Users set temperature, speed and time on the incubator with one rotary knob, which they also press to confirm. It's yours to design.

It goes on an encoder shaft that comes through a flat glass panel. The shaft is 6 mm with a knurled end, and ends 10.5 mm above the glass. The encoder clicks 20 times a turn and needs 15 N mm to pass a click. Pressing the knob moves the shaft inwards, so the knob must stand clear of the glass.

The nearest touch key is 9 mm across, its middle 30 mm from the shaft's axis, and the glass ends 25.5 mm from the axis. So 50 mm across is the most there is, and a finger has to reach that key without turning the knob.

Fingers may be gloved and wet, and the panel is wiped with 70% ethanol. 600 a year.

A diameter of 32 mm needs only 15/16 = 0.9 N at the rim to pass a click, and leaves about 9 mm between knob and nearest key for a finger. The knob is 12 mm high and stands 1 mm off the glass, so it can be pressed.

It is moulded in unfilled PBT. A solid piece this thick would sink as it cools, so it is a cap with a 2 mm skirt and a 2.5 mm top, and a 9 mm hub in the middle. The outside tapers 3° to leave the mould, and the top edge is rounded at 1.5 mm.

The hub grips the last 6.5 mm of the shaft. Its bore narrows from 5.8 to 5.7 mm, so the knurled teeth bite 0.2 to 0.3 mm across the diameter. The knob is pushed on until the shaft meets its top, and needs no screw.

This grip decides the material. Even if the teeth sink in by half their bite, the hub stays stretched by 0.1/5.8 to 0.15/5.7, about 2 to 3%, and PC-ABS held at even 1% can crack where ethanol reaches it. Ethanol doesn't crack unfilled PBT, which yields only at nearly 4%. It shrinks more than PC-ABS as it cools, so the mould is cut for PBT.

The part in build123d (millimetres):

```python
"""Knob, in unfilled PBT. z = 0 is its open rim, 1 mm above the glass, and z points away from the glass."""

from build123d import *

KNOB_D = 32
KNOB_H = 12
CUT = Mode.SUBTRACT

with BuildPart() as knob:
    with BuildSketch():
        Circle(KNOB_D / 2)
    extrude(amount=KNOB_H, taper=3)
    fillet(knob.edges().group_by(Axis.Z)[-1], 1.5)
    with BuildPart(mode=CUT) as hollow:
        with BuildSketch():
            Circle(KNOB_D / 2 - 2)
        extrude(amount=KNOB_H - 2.5, taper=2)
        with BuildSketch(Plane.XY.offset(KNOB_H - 2.5)):
            Circle(4.5)
        extrude(amount=-6.5, taper=1, mode=CUT)
        fillet(hollow.edges().group_by(Axis.Z)[-1], 0.7)
    with BuildSketch():  # the teeth of the encoder's 6 mm shaft bite 0.2 into this bore
        Circle(2.93)
    extrude(amount=KNOB_H - 2.5, taper=0.5, mode=CUT)

result = knob.part
```
